- Disposable end of a 200 µL pipette, and the only part that touches the sample. Used once.
- Datum: the upper rim, depths downward. Standard outside: 52 mm long, rim 7.2 mm across.
- Pipette nose: 4.75 mm across at its end, widening 0.07 mm per mm. It enters 6.7 to 7 mm with up to 20 N, and the joint must be airtight.
- The liquid must stay clear of the nose.
- Rack: the tip hangs in a 5.8 mm hole and takes the 20 N there while the nose is pressed in.
- Ejector: a ring of 6.0 mm bore and 7.2 mm outside pushes the rim off with up to 25 N.
- It must bear steam at 121 °C.
- 50,000 a year, one with each pipette.

A tip must seal by itself on a plain cone, so its mouth copies the nose's taper: 5.2 mm bore, narrowing 0.07 mm per mm over 10 mm. The two touch at (5.2 - 4.75) / 0.07 = 6.4 mm, and at 7 mm deep the tip is stretched by 0.04 mm. PP gives that much without cracking, stands steam, and the medical grade suits samples.

Below the mouth the bore tapers to a 0.5 mm orifice, with a 0.3 mm wall at the end. 200 µL fills it to about 38 mm above the orifice, and the nose ends at 45 mm.

A step 17 mm below the rim widens the body from 4.9 to 6.0 mm, so it drops into the 5.8 mm hole and rests there. The 20 N bears on 1.85 mm², about 11 MPa, which PP carries.

It is injection moulded round a single polished core, so the sealing bore has no parting line.

The part in CadQuery (millimetres):

```python
"""Tip. Heights (Z) count up from the orifice; the upper rim, the brief's datum, is at Z = 52."""

import cadquery as cq

TIP_L = 52
TIP_BORE = 5.2
TIP_RIM = 7.2
TIP_COLLAR_L = 17
NOSE_TAPER = 0.07
NOSE_L = 10

collar = TIP_L - TIP_COLLAR_L
tip = (
    cq.Workplane("XZ")
    .polyline([
        (0.25, 0),
        (0.55, 0),
        (2.45, collar),
        (3, collar),
        (3.2, TIP_L - 1.8),
        (TIP_RIM / 2, TIP_L - 0.6),
        (TIP_RIM / 2, TIP_L),
        (TIP_BORE / 2, TIP_L),
        ((TIP_BORE - NOSE_TAPER * NOSE_L) / 2, TIP_L - NOSE_L),
        (2.15, collar + 1.5),
        (1.95, collar - 0.5),
    ])
    .close()
    .revolve(360, (0, 0, 0), (0, 1, 0))
)

result = tip
```
